Two of these parts flank the last section of a glazing robot's boom. They carry the tilting head, its linkage and both actuators' ends.

Positions are from the tilt pivot (25 mm pin), back along the boom and up:

- Boom tube, 82.6 mm square: centre line 50 up, ends 226 back.
- Telescope actuator: 20 mm pin, 308 back, 100 down; 10 kN.
- Rocker: 20 mm pin, 129 back, 50 up.
- Tilt actuator's rear eye: 25 mm pin, 948 back, 326 up. It pulls or pushes 30 kN along the boom, shared by the pair.
- M6 cable clips: 895 back, 216 up; 750, 203; 490, 218; 300, 10 down.
- Drawn in, the next section's mouth comes to 392 back, its brackets to 183 up. The telescope actuator's mounting block, 102 wide, comes to 364 back, its top 28 down.
- Pane: 600 kg, 480 ahead of the pivot.

Outdoors; 120 a year.

All the pins must keep their places relative to each other, so one plate holds them all: 12.7 mm S355, laser-cut, with the pin bores reamed.

The front part wraps the tube's end and the three nearer pins. From it an arm reaches back over the boom to the tilt actuator's eye. Its lower edge runs about 198 mm above the pivot, 15 mm over the brackets that slide beneath. The plate's rear edge keeps at least 16 mm from the next section's mouth. Lower down it slants from a 15 mm corner, centred 350 back and 13 up, to the telescope actuator's pin. Fully drawn in, that actuator's mounting block comes within 10 mm of this slanting edge; with the corner 15 mm further back, the two would touch.

The arm is about 65 mm deep. Half the actuator's force, 15 kN, acts some 96 mm above its middle. At the arm's front end, where it is shallowest at 63 mm, bending and thrust add up to about 190 MPa; the sections through the clip holes stay below that. The clip hole 750 back lies 218 above the pivot, with 17 mm of metal below it. At the brief's 203 it would leave only 2 mm, where a crack could start, and 58 mm of depth above it, at about 215 MPa. The clip's designer is asked to turn this clip eye down, or it would foul the hoses that run just above it between the clips on either side; its cable then lies 10 mm lower than with the hole at 203 and the eye up. Hollow curves join the arm to its ends.

CAD program (FreeCAD, mm):

```python
"""Fly cheek."""

import math
import FreeCAD as App
import Part
from FreeCAD import Vector

T13 = 12.7
PIN = 20
BIG_PIN = 25
FLY_ROD = 2132
FLY_W = 22
TILT_AT = (2440, 122)
ROCKER_AT = (2311, 172)
TILT_BASE = (1492, 448)
FLY_CLIPS = [(1545, 338), (1690, 340), (1950, 340), (2140, 112)]


def chained(arcs):
    """Edges through corners that are one point each, or the three points of an arc."""
    edges = []
    for arc, following in zip(arcs, arcs[1:] + arcs[:1]):
        if len(arc) == 3:
            edges.append(Part.Arc(*arc).toShape())
        if (arc[-1] - following[0]).Length > 1e-6:
            edges.append(Part.LineSegment(arc[-1], following[0]).toShape())
    return edges


def lobes(circles):
    """A face that wraps circles (x, y, radius) anticlockwise; a negative radius is a hollow, 0 a corner."""
    normals, arcs = [], []
    for (x0, y0, r0), (x1, y1, r1) in zip(circles, circles[1:] + circles[:1]):
        normals.append(math.atan2(y1 - y0, x1 - x0) - math.acos((r0 - r1) / math.hypot(x1 - x0, y1 - y0)))
    for k, (x, y, r) in enumerate(circles):
        start = normals[k - 1]
        turn = (normals[k] - start) % math.tau - (math.tau if r < 0 else 0)
        arcs.append([Vector(x + r * math.cos(start + turn * f), y + r * math.sin(start + turn * f), 0) for f in ((0, 0.5, 1) if r else (0,))])
    return Part.Face(Part.Wire(chained(arcs)))


def make_fly_cheek():
    """The nose, with the arm that reaches back to the tilt actuator's eye.

    x runs forward along the boom and y up, from the boom's own pivot; the tilt pivot lies at (2440, 122).
    """
    edge = [(FLY_ROD, FLY_W, 24), (2235, 52, -45), (*TILT_AT, 32), (2195, 350, 32), (1580, 425, -38), (*TILT_BASE, 30), (1500, 336, 16), (2020, 280, -40), (2090, 135, 15)]
    holes = [(*at, PIN) for at in ((FLY_ROD, FLY_W), ROCKER_AT)] + [(*at, BIG_PIN) for at in (TILT_AT, TILT_BASE)] + [(*at, 6) for at in FLY_CLIPS]
    plate = lobes(edge).extrude(Vector(0, 0, T13))
    return plate.cut([Part.makeCylinder(d / 2, T13 + 2, Vector(x, y, -1)) for x, y, d in holes])


result = make_fly_cheek()
Part.show(result)
```
